An RF match needs a series inductor of about 1.1 µH for 39 A rms at 13.56 MHz, with as little loss as possible. A fan blows room air, up to 40 °C, along x.

It bolts between two flat faces that both look toward -x, each with one M6 screw: a capacitor's end at (75, 420, 70) and a bracket at (215, 270, 70), in mm from the box's front left lower corner. Nothing else supports it. The capacitor's end is a boss 24 mm across that stands 6 mm out from its body, and the bracket ends at y = 280.

Two capacitors bound the room at y = 256.5 and 383.5, their plastic cradles at y = 268 and 372, a strap at z = 42 and the earthed cover at z = 176. Keep the turns 15 mm from all of them. We need 300 a year.

At this frequency current uses only the outer 17 µm, so a solid bar would waste copper. A 10 mm copper tube with 1 mm wall gives the surface, carries itself between its two bolts and lets air past. Silver, 10 µm thick, covers it.

Seven turns of 30 mm mean radius over 140 mm give 1.04 µH; the leads bring it to about 1.1. The 140 mm is also the distance between the two faces. The radius is three tube diameters, which bends without a special tool. Straight, the 1.5 m of tube would have about 0.044 ohm, or 66 W at 39 A; current crowding between the turns adds to that.

The pitch of 20 mm leaves 10 mm of air between turns for about 0.7 kV peak each. The turns stay at least 17 mm from the cradles, 28 mm from the capacitors and 41 mm from the cover.

Each end is flattened to a lug 2 mm thick and 15 mm wide with a 6.6 mm hole. A 3 mm hole in each lead drains the plating bath.

The model, in build123d:

```python
"""Coil. About 1.1 uH.

The origin is on the axis of the turns, at (74, 320, 100) in the box; z runs along the box's x, and x points down.
"""

import math
from build123d import *

WALL = 2.5
BEND = 2 * WALL
CLEAR = {2.5: 2.9, 3: 3.4, 4: 4.5, 5: 5.5, 6: 6.6}
COIL_Y = 320
LOAD_Y = 420
CAP_L = 140
TUBE_D, TUBE_WALL, COIL_R, COIL_TURNS = 10, 1, 30, 7
COIL_PITCH = CAP_L / COIL_TURNS
LUG_L, LUG_HOLE, LUG_Y, DRAIN_D, DRAIN_AT = 24, 10, 270, 3, 42
LEADS = (LOAD_Y - COIL_Y + LUG_HOLE, COIL_Y - LUG_Y + LUG_HOLE)
XP = (1, 0, 0)
YP = (0, 1, 0)
YN = (0, -1, 0)
ZP = (0, 0, 1)
UP = (Align.CENTER, Align.CENTER, Align.MIN)
CUT = Mode.SUBTRACT


def frame(point, way):
    """A place whose z points along way; its y points along z where it can."""
    return Plane(point, XP if way[2] else Vector(ZP).cross(Vector(way)), way).location


def rod(d, z0, z1, at=((0, 0),), mode=Mode.ADD):
    with Locations(*[(x, y, z0) for x, y in at]):
        Cylinder(d / 2, z1 - z0, align=UP, mode=mode)


def on(piece, places):
    """Places, as seen from a piece that stands at piece."""
    return Locations(*[piece.inverse() * p for p in places])


def holes(piece, places, d, depth=BEND):
    with on(piece, places):
        Hole(d / 2, depth)


def coil_lead(length):
    """Straight tube along z that ends in a flattened lug."""
    flat, wide = length - LUG_L, math.pi * (TUBE_D - TUBE_WALL) / 2 + TUBE_WALL
    full = flat - 1.2 * TUBE_D
    with BuildPart() as p:
        for wall, mode in ((0, Mode.ADD), (TUBE_WALL, CUT)):
            rod(TUBE_D - 2 * wall, 0, full, mode=mode)
            with BuildSketch(Plane.XY.offset(full)):
                Circle(TUBE_D / 2 - wall)
            with BuildSketch(Plane.XY.offset(flat)):
                SlotOverall(wide - 2 * wall, 2 * TUBE_WALL - 1.9 * wall)
            loft(mode=mode)
        with BuildSketch(Plane.XY.offset(flat)):
            SlotOverall(wide, 2 * TUBE_WALL)
        extrude(amount=LUG_L)
        holes(Pos(), [frame((0, 0, length - LUG_HOLE), YP)], CLEAR[6])
        holes(Pos(), [frame((0, 0, length - DRAIN_AT), YP)], DRAIN_D, TUBE_D)  # drains the plating bath
    return p.part


with BuildPart() as p:
    turns = Helix(COIL_PITCH, CAP_L, COIL_R, lefthand=True)
    with BuildSketch(Plane.XZ), Locations((COIL_R, 0)):
        Circle(TUBE_D / 2)
        Circle(TUBE_D / 2 - TUBE_WALL, mode=CUT)
    sweep(path=turns, is_frenet=True)
    add(frame((COIL_R, 0, 0), YP) * coil_lead(LEADS[0]))
    add(frame((COIL_R, 0, CAP_L), YN) * coil_lead(LEADS[1]))

result = p.part
```
